The transformer's steel core needs an earth connection for a 6.3 × 0.8 mm push-on connector. It belongs on top of the core, at the right rear corner. The top there is flat and made of the edges of 0.5 mm steel sheets, stacked from front to rear. A rating label begins 47 mm in from the side edge, and there is 27 mm of free height.

The installer pushes a bare connector on from the front, parallel to the top face, with up to 96 N. The connector's curled sides must clear the core. No bolt or plastic part may lie in the earth path, and the joint has to last as long as the transformer, since nobody will service it. The unit is dipped in varnish with the contact area capped.

We build 5,000 transformers a year with one connection each.

An earth path without bolts or plastic means welding the tab straight to the core, so it is steel: S355, 0.8 mm thick because the connector requires that. It is blanked and then cranked, and nickel-plated before it is welded on: the cap keeps varnish off the blade, and bare steel there would rust and spoil the earth contact.

The foot is 12 mm wide and lies flat on the sheet edges for 5.9 mm, with room for weld along its edges. The crank lifts the blade 3.1 mm clear of the core to make room for the connector's curled sides.

That lift is also the lever for the plugging force. Across the full 12 mm, 96 × 3.1 / (12 × 0.8² / 6) gives 232 MPa in bending, and the push itself adds 96 / (12 × 0.8) = 10 MPa. That makes 242 MPa, against a yield of 355 MPa. A crank only as wide as the 6.3 mm blade would see 443 MPa in bending alone and yield. The strip therefore keeps its full width past the crank and narrows only at the blade, where the shoulders also stop the connector.

The blade is 8 mm long, with 1 mm lead-in chamfers and a 1.7 mm hole for the connector's detent.

CAD program (CadQuery, mm):

```python
"""Earth tab. A cranked tab whose foot is welded on the core, so that no bolt or plastic lies in the earth path.
A plugging force of 96 N gives 240 MPa in the crank.
The origin lies on the core's top face, at the middle of the foot's rear edge; +Y points to the transformer's front."""

import cadquery as cq

TAB_W, TAB_T, TAB_LEAD, TAB_HOLE, TAB_HOLE_AT = 6.3, 0.8, 1, 1.7, 4
TAB_R = 0.7
EARTH_W, EARTH_FOOT, EARTH_STEP, EARTH_SHOULDER, EARTH_L = 12, 7, 3.1, 9, 17


def bent_section(foot, step, shoulder, thickness, radius):
    """The edge of a strip bent along a centre line."""
    front, back = foot - thickness / 2, foot + thickness / 2
    # centres of the two bends
    y1, z1 = front - radius, thickness + radius
    y2, z2 = back + radius, step - radius
    return (
        cq.Workplane("YZ")
        .moveTo(0, 0)
        .lineTo(y1, 0)
        .tangentArcPoint((back, z1), relative=False)
        .lineTo(back, z2)
        .tangentArcPoint((y2, step), relative=False)
        .lineTo(shoulder, step)
        .lineTo(shoulder, step + thickness)
        .lineTo(y2, step + thickness)
        .tangentArcPoint((front, z2), relative=False)
        .lineTo(front, z1)
        .tangentArcPoint((y1, thickness), relative=False)
        .lineTo(0, thickness)
        .close()
    )


def flat_tab(bottom, middle, root, tip):
    """The blade for a 6.3 mm receptacle, with its lead-in and detent hole."""
    return (
        cq.Workplane("XY", origin=(middle, root, bottom))
        .box(TAB_W, tip - root, TAB_T, centered=(True, False, False))
        .edges("|Z")
        .edges(">Y")
        .chamfer(TAB_LEAD)
        .faces(">Z")
        .workplane(origin=(middle, tip - TAB_HOLE_AT, 0))
        .hole(TAB_HOLE)
    )


section = bent_section(EARTH_FOOT, EARTH_STEP, EARTH_SHOULDER, TAB_T, TAB_R)
blade = flat_tab(EARTH_STEP, 0, EARTH_SHOULDER, EARTH_L)

result = section.extrude(EARTH_W / 2, both=True).union(blade)
```
